This is the threaded mouth through which a drone's pesticide tank is filled, many times a day. The HDPE tank has a 75 mm hole in a 3 mm wall, with a flat seat 87 mm across round it; taking that seat as datum, the cap above has an 84 x 4 mm female thread, is 19.5 mm deep inside and seals with a 2 mm gasket that should be squeezed to 1.7 mm before the cap's rim touches the tank. Nothing may leak when the drone tips, and the yearly need is 100.

A leak-free joint to an HDPE tank means the same plastic, welded. The neck is turned and threaded from thick-walled HDPE tube, as 100 a year do not justify a mould, and its round shape suits spin welding.

A 74.8 mm spigot, 5 mm long, centres it in the tank's hole. The shoulder outside it, from 75 to 84 mm, gives about 1,100 mm² of weld on the flat seat.

The height above the tank has to be 19 mm once the neck is welded. With the gasket at 1.7 mm the cap's rim then stops 1.2 mm above the tank, so the cap always tightens on the gasket. A neck turned to 19 mm would miss this: a spin weld commonly melts away 0.5 to 1 mm, which would leave as little as 0.2 mm under the rim, and the bead swells out just there, so the cap could land on it and leak. The neck is therefore turned 20 mm high above its shoulder, with the lowest 1 mm left unthreaded; it is welded down to 19 mm against a stop, and the bead outside is trimmed off. The 84 x 4 mm thread covers 16.5 mm, about four turns, and a 2.5 mm chamfer above it helps the cap to start. The bore is 68 mm for quick filling, which leaves a flat sealing face 5.5 mm wide at the top.

The model, in CadQuery:

```python
"""Filler neck."""

import cadquery as cq

FILLER_SHOULDER = 483
FILLER_TOP = 502
NECK_THREAD = 84
NECK_BORE = 68
FILLER_MOUTH = 75
WELD_MELT = 1  # the foot starts this far below the tank's seat, unthreaded, and melts away in the spin weld

NECK_H, NECK_SPIGOT = FILLER_TOP - FILLER_SHOULDER, (FILLER_MOUTH - 0.2) / 2
FILLER_NECK = [(NECK_BORE / 2, -6), (NECK_SPIGOT - 1, -6), (NECK_SPIGOT, -5), (NECK_SPIGOT, -WELD_MELT), (NECK_THREAD / 2, -WELD_MELT), (NECK_THREAD / 2, NECK_H - 2.5), (NECK_THREAD / 2 - 2.5, NECK_H), (NECK_BORE / 2, NECK_H)]


def make_filler_neck():
    """Spin welded into the tank's mouth"""
    return cq.Workplane("XZ").polyline(FILLER_NECK).close().revolve(360, (0, 0), (0, 1))


result = make_filler_neck()
```
